- A connecting rod turns the lift shaft of a one-tonne rack carrier through a pair of levers, one on each side of the rod. This is one of them.
- Shaft: steel tube, 50 mm outside; the lever is fixed to it for good.
- Rod pin: 20 mm diameter, parallel to the shaft, 80 mm from its axis. It slides in from outside and must not turn in the levers.
- Gap between the two levers: 17 mm.
- Load: 11.6 kN from the rod, shared by the pair, at between 57° and 98° to the lever, over a 44° swing.
- Indoors, dusty.
- Needed: 1,000 a year, one shape for both sides.

Each lever takes 5.8 kN at its eye. Steel S355 plate, 8 mm thick, is laser-cut and welded to the tube. The outline is two circles joined by tangents: 34 mm radius round the shaft, 19 round the pin. It is deepest where the bending is greatest. At the tube's edge the plate is about 60 mm deep, so 5.8 kN × 55 mm gives 67 MPa. The pin presses on its hole with 5,800 / (20 × 8) = 36 MPa.

The shaft hole is 50.3 mm, so that the lever slides along the tube before welding. Welding moves the eyes, so both are reamed in line afterwards, with a small lead-in for the pin.

An M4 thread 14.5 mm from the pin's centre, on the side toward the shaft, takes a screw that keeps the pin from turning. Both levers have it, so they stay one part.

The model, in build123d:

```python
"""Rod lever."""

import math
from functools import cache
from build123d import *

LINK_T = 8
TUBE_PLAY = 0.3
PIN_D = 20
SHAFT_D = 50
ARM = 80
EYE_R = 19
BOSS_R = 34
KEEPER_R = 14.5
CLEAR = {3: 3.4, 4: 4.5, 5: 5.5, 6: 6.6, 8: 9, 10: 11}
LEAD_IN = 0.5


def polar(r, angle, x=0, y=0):
    return x + r * math.cos(math.radians(angle)), y + r * math.sin(math.radians(angle))


def link_outline(length, r1, r2, waist=0):
    """Two eyes, at the origin and along x, joined by tangents or by a narrower bar."""
    with BuildSketch(mode=Mode.PRIVATE) as sketch:
        Circle(r1)
        with Locations((length, 0)):
            Circle(r2)
        if waist:
            Rectangle(length, waist, align=(Align.MIN, Align.CENTER))
            fillet([v for v in sketch.vertices() if abs(abs(v.Y) - waist / 2) < 0.01], 20)
        else:
            a = math.degrees(math.acos((r1 - r2) / length))
            Polygon(polar(r1, -a), polar(r2, -a, length), polar(r2, a, length), polar(r1, a), align=None)
    return sketch.sketch


def drill(holes, z):
    """Through holes of (x, y, diameter, kind), entered from z. Seats get a lead-in, "sunk" holes take a countersunk head."""
    for d, kind in sorted({h[2:] for h in holes}):
        with Locations(*[(x, y, z) for x, y, *rest in holes if tuple(rest) == (d, kind)]):
            if kind == "seat":
                CounterSinkHole(d / 2, d / 2 + LEAD_IN, counter_sink_angle=90)
            elif kind == "sunk":
                CounterSinkHole(CLEAR[d] / 2, 1.12 * d, counter_sink_angle=90)
            else:
                Hole(d / 2)


def holes(points, d, kind="plain"):
    return [(x, y, d, kind) for x, y in points]


def fork_holes(eyes):
    """Seats for link pins at (x, the angle at which the keeper screw stands)."""
    return [hole for x, angle in eyes for hole in holes([(x, 0)], PIN_D, "seat") + holes([polar(KEEPER_R, angle, x)], 4, "tap")]


LEVER_EYE = (ARM, 180)
ROD_LEVER_HOLES = fork_holes([LEVER_EYE])


def lever(thickness, eye):
    with BuildPart() as arm:
        extrude(link_outline(ARM, BOSS_R, EYE_R), thickness)
        Hole((SHAFT_D + TUBE_PLAY) / 2)
        drill(eye, thickness)
    return arm.part


@cache
def make_rod_lever():
    return lever(LINK_T, ROD_LEVER_HOLES)


result = make_rod_lever()
```
